- The rear axle of a patrol robot rocks ±5° about this pin.
- Datum: the middle between two fixed steel plates, each 3 mm thick, with inner faces at ±59 mm and 16.2 mm holes in line.
- Two bronze bushes of 16 mm bore turn on the pin. Each reaches from 33.5 to 58.5 mm from the middle, and its load acts at about 42 mm.
- Sills load the axle with 1,320 N, shared by both bushes.
- The plates must not be drawn together so far that the 1 mm of end play is lost.
- Each plate has a 4.3 mm hole, 13.5 mm below the axis. A fitter reaches only one end with a spanner.
- Damp and road dirt; 30 a year.

Each plate takes 660 N, 18.5 mm outward of the bush's load: 12.2 N m, or about 31 MPa in a 16 mm pin. Strength is no issue, so the bushes' bore sets the diameter. I turn the pin from C45, grind the running face to 15.96 mm and zinc it.

The head is 36 mm across and 5 mm thick, wide enough to hold a 4 mm dowel 13.5 mm off the axis. The dowel enters the plate's hole, so the pin can't turn while the M12 nut at the other end is tightened.

The shoulder under the nut stands at 123.8 mm, and the plates measure 124 mm over their outer faces. The washer therefore grips the plate but lands on the shoulder after 0.2 mm, which leaves 0.8 mm of end play. A 9.4 mm relief lets the thread run out ahead of the shoulder.

CAD program (FreeCAD, mm):

```python
"""Pivot pin. z = 0 is the underside of the head, on the outer face of one plate (bulkhead), 62 mm from the middle between the plates; z runs toward the nut, and y points down."""

import FreeCAD as App
import Part
from FreeCAD import Vector
from math import radians, tan

LEAD_IN = 0.5
FRAME_T = 3
BULKHEAD_GAP = 59
PIVOT_D = 16
PIN_HEAD, PIN_KEY_D, PIN_KEY_AT = (36, 5), 4, 13.5  # a dowel keys the head to the bulkhead, so that the nut is worked with one spanner


def section(*points):
    """Half section of a turned piece from (diameter, z); a third number is the chamfer of that corner."""
    corners = [Vector(p[0] / 2, 0, p[1]) for p in points]
    outline = []
    for i, p in enumerate(points):
        if len(p) > 2:
            for neighbour in (corners[i - 1], corners[(i + 1) % len(corners)]):
                outline.append(corners[i] + (neighbour - corners[i]).normalize() * p[2])
        else:
            outline.append(corners[i])
    return Part.Face(Part.makePolygon(outline + outline[:1]))


PIN_GRIP, PIN_THREAD, CENTRE_HOLE = 2 * (BULKHEAD_GAP + FRAME_T), 20, 3


def centre_hole(end):
    return [(CENTRE_HOLE, end), (0, end - CENTRE_HOLE / 2 / tan(radians(30)))]


d, shoulder, (head_d, head_t) = PIVOT_D - 0.04, PIN_GRIP - 0.2, PIN_HEAD
end = shoulder + PIN_THREAD
profile = section((0, -head_t), (head_d, -head_t, LEAD_IN), (head_d, 0), (d, 0), (d, shoulder, LEAD_IN), (9.4, shoulder), (9.4, shoulder + 3), (12, shoulder + 3), (12, end, 1), *centre_hole(end))
pin = profile.revolve(Vector(0, 0, 0), Vector(0, 0, 1), 360)
pin = pin.cut(Part.makeCylinder(PIN_KEY_D / 2, head_t, Vector(0, PIN_KEY_AT, -head_t)))

result = pin
Part.show(result)
```
